A 25 kg electronic drive hangs in a 19-inch rack by its front screws alone. The ears, one at each side, join the case to the rack. We need 1,600 a year, preferably one part for both sides.

Measure from the unit's centreline and mid-height:
- Rack: two M6 screws per side at x = 232.5 mm, 57.15 mm apart in height. The standard front is 482.6 mm wide, and 3U allows 133.35 mm of height.
- Front panel: 3 mm thick, 132.5 mm high, ends at x = 208 mm. The ear continues its face.
- Case: a front flange behind the ear, flat out to x = 217.5 mm.
- Handle: stands on the ear and clamps it to the flange with two M4 screws at x = 213.5 mm, 106 mm apart in height.

For the load, put the whole weight 161 mm behind the rack face. The lower rack screws then hold the pull. The ears stay on when the unit stands on a bench, in room air of 0 to 45 °C.

The weight tries to swing the case's bottom edge out of the rack. 245 N x 0.161 m = 39.4 N·m, and over 57.15 mm that puts 345 N on each lower screw.

The ear bends between that screw and the flat of the flange, 15 mm away: 345 x 15 = 5,200 N·mm. Counting only half its height, 3 mm sheet has a section modulus of 66 x 3² / 6 = 99 mm³, so it sees 52 MPa. 5052-H32 aluminium yields at about 190 MPa. At 1.5 mm the stress would be four times as high, and the ear would yield. 3 mm also matches the panel's face.

The blank is 32.6 x 132.5 mm, which leaves a 0.7 mm seam to the panel. It is punched, tumbled and left bare.

The rack holes are slots of 10.5 x 7 mm, so an M6 screw can shift 2.25 mm sideways and 0.5 mm in height. The handle screws pass through 4.5 mm holes. Top and bottom are symmetrical, so the same ear, turned half round, fits the other side.

The model, in OpenSCAD:

```openscad
// Rack ear. The origin is the ear's own middle, at mid-height and 225 mm
// from the unit's centreline; +x points outwards.

$fn = 96;

CLEAR_4 = 4.5;  // clearance hole
RACK_W = 482.6;
PANEL_H = 132.5;
PANEL_T = 3;
PANEL_W = 416;
SEAM = 0.7;
RACK_PITCH = [465, 57.15];
RACK_SLOT = [10.5, 7];
HANDLE_X = 213.5;
HANDLE_PITCH = 106;
EAR_W = (RACK_W - PANEL_W) / 2 - SEAM;
EAR_X = RACK_W / 2 - EAR_W / 2;

module slot(size) {
    hull()
        for (side = [-1, 1])
            translate([side * (size[0] - size[1]) / 2, 0])
                circle(d = size[1]);
}

module ear() {
    linear_extrude(height = PANEL_T)
        difference() {
            square([EAR_W, PANEL_H], center = true);
            for (side = [-1, 1]) {
                translate([RACK_PITCH[0] / 2 - EAR_X, side * RACK_PITCH[1] / 2])
                    slot(RACK_SLOT);
                translate([HANDLE_X - EAR_X, side * HANDLE_PITCH / 2])
                    circle(d = CLEAR_4);
            }
        }
}

ear();
```
